While a hand bender pulls 12.7 mm tube round its wheel, this hook holds the tube's tail, which pushes it away from the wheel with up to 4 kN. Seen along the tube, with the tube's centre as datum and the wheel to the right, the hook turns on a 7.87 mm shoulder 51.1 mm to the right and 1 mm behind; the wheel's tail fills the space between up to 9.5 mm in front, and is the closed stop. Along the tube there are 9.15 mm between the wheel's flat and the screw's head, shared with a wave washer 0.8 flat and 1.5 free; a thumb swings the hook forward to load tube from the side, when the tube lies 1.9 to 3.3 mm nearer the wheel, and 3,000 hooks a year must grip thin tube without denting it, in damp surroundings.

With the wheel's tail in the way, the hook has to go round its front, which makes it a C in one plane. That suits plate: 42CrMo4, laser cut, then faced to 8 mm, which leaves the washer 1.15 mm. The saddle is milled and the eye reamed to 8 mm, and the hook is hardened to 44 HRC, tumbled and blackened.

The front arm is 17.5 mm wide. Its middle is 18.25 mm from the pull, so 4,000 x 18.25/408 = 179 MPa in bending, plus 29 in tension. The inner corners are rounded because that load turns through them.

A flat finger would dent thin tube, so the saddle has a 6.4 mm radius and cradles 30 degrees each way. It stands 0.3 mm inside the tube's true line, to pinch it. Its lip is only about 1.2 mm high, so it passes the tube in the loading position, and a ramp leads up to it. A horn on the front takes the thumb.

The part in CadQuery (millimetres):

```python
"""Hook."""

from math import cos, radians, tan
import cadquery as cq

BEND_R = 38.1
GROOVE_R = 6.4
THICK = 19  # of the wheel
FACE = THICK / 2
HOOK_BORE = 8
HOOK_T, HOOK_EYE_R, HOOK_EDGE_R = 8, 8, 1
HOOK_AT = (13, 1)  # just behind the tube's line, so that the tube draws the hook shut
SADDLE_WRAP = 30  # the finger cradles the tube so many degrees each way
SADDLE_LIP = 4  # its lip passes a tube that lies in the wheel's relief; a straight ramp leads up to it
PINCH = 0.3  # takes up all play, so that the tube is gripped before the bend starts
SADDLE_X = PINCH - BEND_R
FINGER_IN, FINGER_OUT, FINGER_TIP, FINGER_R = -44.5, -55.5, 14.5, 4
HOOK_FRONT, HOOK_BACK_R, HOOK_THROAT_R = -27, 15, 3.5
HORN, HORN_R, HORN_ROOT, HORN_SWEEP = (1, -35.5), 1.5, -8, 20  # for the thumb
HOOK_BELLY, HOOK_HEEL = (16, -23), (24, HOOK_AT[1] + HOOK_EYE_R)


def rounded(corners):
    """A polygon through (x, y, corner radius)."""
    outline = cq.Wire.makePolygon([cq.Vector(x, y, 0) for x, y, _ in corners], close=True)
    for x, y, radius in corners:
        if radius:
            corner = min(outline.Vertices(), key=lambda v: (v.Center() - cq.Vector(x, y, 0)).Length)
            outline = outline.fillet2D(radius, [corner])
    return outline


def hook_outline(stock=0):
    """Seen from above, shut, about the wheel's axis, with that stock on the face that holds the tube."""
    (x, y), slope = HOOK_AT, tan(radians(SADDLE_WRAP))
    vee = SADDLE_X + stock - GROOVE_R / cos(radians(SADDLE_WRAP))
    return rounded([(FINGER_IN + stock, FINGER_TIP, FINGER_R / 2), (FINGER_OUT, FINGER_TIP, FINGER_R), (FINGER_OUT, HOOK_FRONT, HOOK_BACK_R),
                    (HORN_ROOT, HOOK_FRONT, HORN_SWEEP), (*HORN, HORN_R), (*HOOK_BELLY, HORN_SWEEP), (*HOOK_HEEL, HOOK_EYE_R),
                    (x - HOOK_EYE_R, y + HOOK_EYE_R, HOOK_EYE_R), (x - HOOK_EYE_R, -FACE, FINGER_R), (vee + FACE * slope, -FACE, HOOK_THROAT_R),
                    (vee, 0, GROOVE_R), (vee + SADDLE_LIP * slope, SADDLE_LIP, FINGER_R / 2)])


hook = (
    cq.Workplane("XY")
    .add(hook_outline())
    .toPending()
    .extrude(HOOK_T)
    .faces("|Z")
    .edges()
    .fillet(HOOK_EDGE_R)
    .moveTo(*HOOK_AT)
    .circle(HOOK_BORE / 2)
    .cutThruAll()
)

result = hook
```
